One shaft carries everything that turns in a robot's direct drive. From its crank end, in mm:

- 0 to 26: crank and cam ring, 68 H7 bores, removable
- 26 to 41: crank hub, 68 bore, stays on for good
- 44: fixed clamp ring, 72 bore
- 49 to 81: bearing pair, 50 bore
- 81 to 132: rotor carrier, 48 bore
- 132 to 145: M45×1.5 nut, which clamps carrier and bearings
- 166 to 218: brake hub, 25 bore
- 218 to 230: floating bearing, 25 bore
- 230 to 243: encoder hub, 20 bore with a flat 8 from the axis, held by an M6 end screw

Rotor and brake each give up to 90 Nm, in both directions. A rod pulls sideways with 540 N, 24 in front of the shaft's end. Play at the crank is not allowed. Twelve a year.

Behind the hub, the seats get smaller toward the encoder, so everything there slides on from the rear. Turned C45 suits the keyed seats, and the seats are ground.

The hub's seat is 68.08 mm: the hub is shrunk on hot and keyed, so it can't work loose. The crank's pilot in front is 67.96 mm and lets the crank come off. A 74 mm collar stops the hub and runs 1 mm from the clamp ring, as a gap against dust. Behind it, a 58 mm shoulder takes the bearings.

Three keyways, 8 mm wide and 4 mm deep, serve hub, rotor and brake. The brake's seat is the weakest: counting only the 21 mm left across its keyway, 90 Nm gives 16 × 90,000 / (π × 21³) = 50 MPa, easy for C45.

The end has the encoder's flat and an M6 thread with a centre, which supports the shaft while it is turned and ground.

The model, in CadQuery:

```python
"""Motor shaft. Its crank end, the brief's 0, lies at z = 71; z runs toward the encoder."""

import math
import cadquery as cq

PITCH = {3: 0.5, 4: 0.7, 5: 0.8, 6: 1, 8: 1.25, 10: 1.5, 16: 2}
CORE = {3: 2.5, 4: 3.3, 5: 4.2, 6: 5, 8: 6.8, 10: 8.5, 16: 14}
LEAD_IN = 0.5
SLIP = 0.04                 # comes off every spigot
CRANK_Z = 71
CRANK_T = 22
CAM_Z = CRANK_Z + CRANK_T
CAM_T = 4
HUB_Z = CAM_Z + CAM_T
HUB_END = HUB_Z + 15
MAIN_BEARING = (50, 80, 16)     # 7010, a back-to-back pair
MAIN_Z = 120
MAIN_END = MAIN_Z + 2 * MAIN_BEARING[2]
REAR_BEARING = (25, 47, 12)     # 6005, floating
REAR_Z = 289
STATOR = (136, 175, 90)         # bore, outside, length over the windings
STATOR_Z, WINDING = 144, 9
STATOR_END = STATOR_Z + STATOR[2]
IRON_Z, IRON_END = STATOR_Z + WINDING, STATOR_END - WINDING
ROTOR = (112, 134, IRON_END - IRON_Z)
ROTOR_Z = IRON_Z
CARRIER_END = ROTOR_Z + ROTOR[2] + 3
CARRIER_BORE = 48
LOCKNUT = (45, 62, 13)          # KMK 9, M45x1.5
LOCKNUT_Z = CARRIER_END - 25
BRAKE_Z = 239
BRAKE_HUB_Z = BRAKE_Z - 2
ENCODER_BORE = 20
ENCODER_FLAT = 8
ENCODER_FLAT_Z, ENCODER_HUB_END = 302, 315
PILOT_D = 68
HUB_GRIP = 0.08                 # the hub is shrunk on at 200 C; bore and seat are ground
KEY_W = 8
KEY_SUNK = 4
KEYS = {"hub": (PILOT_D, HUB_Z + 0.5, 14), "rotor": (CARRIER_BORE, 158, 36), "brake": (REAR_BEARING[0], 243, 36)}    # seat, from z, length
SHAFT_END = ENCODER_HUB_END - 5
SHAFT_TAP = 16
SHAFT_THREAD_Z, SHAFT_THREAD_END = LOCKNUT_Z - 2, LOCKNUT_Z + LOCKNUT[2] + 2
SHAFT_OUT = (CRANK_Z, [(PILOT_D - SLIP, HUB_Z), (PILOT_D + HUB_GRIP, HUB_END), (74, HUB_END + 2), (58, MAIN_Z), (MAIN_BEARING[0], MAIN_END - 1),
                       (CARRIER_BORE - 2 * SLIP, SHAFT_THREAD_Z - 3.15), (42.5, SHAFT_THREAD_Z), (LOCKNUT[0], SHAFT_THREAD_END, 1), (36, BRAKE_HUB_Z),
                       (REAR_BEARING[0], REAR_Z + REAR_BEARING[2] - 0.5), (ENCODER_BORE, SHAFT_END)])


def contour(steps, edge=LEAD_IN):
    """The (diameter, z) corners of turned steps, with each outward corner chamfered; a groove's lips stay sharp."""
    z, rows = steps
    size = [-math.inf, *(row[0] for row in rows), -math.inf]
    groove = [0 < k <= len(rows) and size[k - 1] > size[k] < size[k + 1] for k in range(len(size))]
    points = []
    for k, (d, end, *own) in enumerate(rows, 1):
        first, last = (0 if groove[n] else max(0, min(own[0] if own else edge, (size[k] - size[n]) / 4)) for n in (k - 1, k + 1))
        first, last = (c if c > 0.1 else 0 for c in (first, last))
        points += [(d - 2 * first, z), (d, z + first)] if first else [(d, z)]
        points += [(d, end - last), (d - 2 * last, end)] if last else [(d, end)]
        z = end
    return points


def half_section(outside, edge=LEAD_IN):
    """The sketch to revolve about Z."""
    out = contour(outside, edge)
    back = [(0, out[-1][1]), (0, out[0][1])]
    return cq.Workplane("XZ").polyline([(d / 2, z) for d, z in out + back]).close()


def drill_depth(size, thread):
    return thread + 2 * PITCH[size]


def key_plane(name):
    seat, z, length = KEYS[name]
    return cq.Plane((seat / 2 - KEY_SUNK, 0, z + length / 2), (0, 0, 1), (1, 0, 0))


shaft = half_section(SHAFT_OUT).revolve(360, (0, 0), (0, 1))

for name, (seat, z, length) in KEYS.items():
    shaft = shaft.cut(cq.Workplane(key_plane(name)).slot2D(length, KEY_W).extrude(KEY_SUNK + 1))

encoder_flat = (
    cq.Workplane("XY", origin=(ENCODER_FLAT, 0, ENCODER_FLAT_Z))
    .box(3, 14, SHAFT_END + 0.5 - ENCODER_FLAT_Z, centered=(False, True, False))
)
shaft = shaft.cut(encoder_flat)

shaft = (
    shaft.faces(">Z").workplane(origin=(0, 0, SHAFT_END))
    .cskHole(6, 8, 60, SHAFT_TAP)    # centre for the tailstock
    .moveTo(0, 0)
    .hole(CORE[6], drill_depth(6, SHAFT_TAP))
)

result = shaft
```
